- Seals a glass plate to the face of a plastic core, along both sides and the bottom of a buffer chamber.
- Datum: the core's flat face, with heights from the core's feet.
- Groove in that face: 3 wide, 2 deep, a U with its centreline 44.7 either side of the middle and 7.3 up, corners of radius 4 on the centreline, ends 90 up.
- Glass: slides down from above, close to the face, and is then pressed to 0.6 from it. On a thin stack it may stop 0.4 further out and must still seal.
- The press can give 95 N on the plate at most.
- Buffer stands up to 80 mm deep on the inside; it is salty, with detergent, at 4 to 40 °C.
- The strip must stay in its groove when the glass is taken out and the core rinsed.
- 20,000 a year.

A solid cord squeezed into this groove would stiffen quickly, and the plate has only 95 N to spare. I split the section into a foot that holds and a lip that seals.

The foot is 3.3 mm wide in the 3 mm groove, so it grips, and 1.4 mm high, so it stays below the core's face. The lip rises from its middle to 3.2 mm overall, 1.2 mm thick at the root and 1.0 mm at the tip. With the glass 2.6 mm above the groove's floor it is squeezed by 0.6 mm; on a thin stack 0.2 mm remains. I estimate 55 N at full squeeze, to be tested.

The lip leans 1.1 mm outward, which is downward along the bottom run, so a plate coming down folds it the way it already leans.

Silicone is soft and unharmed by the buffer. It is compression moulded as one U, parted at the back, so no flash crosses the lip.

CAD program (CadQuery, mm):

```python
"""Gasket. z = 0 lies on the groove's floor, 2 below the core's face; y is the height over the core's feet. The foot is pressed into the groove; the lip leans outward, so that a plate slides down over it."""

import cadquery as cq

CORE_H = 93
GASKET_X = 44.7
GASKET_Z = 7.3
GASKET_R = 4
GROOVE_W = 3
GASKET_TOP = CORE_H - 3
GASKET_H, FOOT_H, GASKET_GRIP, LIP_ROOT, LIP_TIP, LIP_LEAN = 3.2, 1.4, 0.3, 1.2, 1, 1.1  # a solid foot and a lip, in silicone of 30 Shore A

foot = (GROOVE_W + GASKET_GRIP) / 2
path = (
    cq.Workplane("XY")
    .moveTo(GASKET_X, GASKET_TOP)
    .lineTo(GASKET_X, GASKET_Z + GASKET_R)
    .tangentArcPoint((-GASKET_R, -GASKET_R))
    .lineTo(-GASKET_X + GASKET_R, GASKET_Z)
    .tangentArcPoint((-GASKET_R, GASKET_R))
    .lineTo(-GASKET_X, GASKET_TOP)
    .wire()
)
section = (
    cq.Sketch()
    .polygon([
        (-foot, 0), (foot, 0), (foot, FOOT_H), (LIP_ROOT / 2, FOOT_H), (LIP_LEAN + LIP_TIP / 2, GASKET_H), (LIP_LEAN - LIP_TIP / 2, GASKET_H),
        (-LIP_ROOT / 2, FOOT_H), (-foot, FOOT_H), (-foot, 0),
    ])
    .vertices(">Y")
    .fillet(0.3)
)
gasket = cq.Workplane("XZ", origin=(GASKET_X, GASKET_TOP, 0)).placeSketch(section).sweep(path)

result = gasket
```
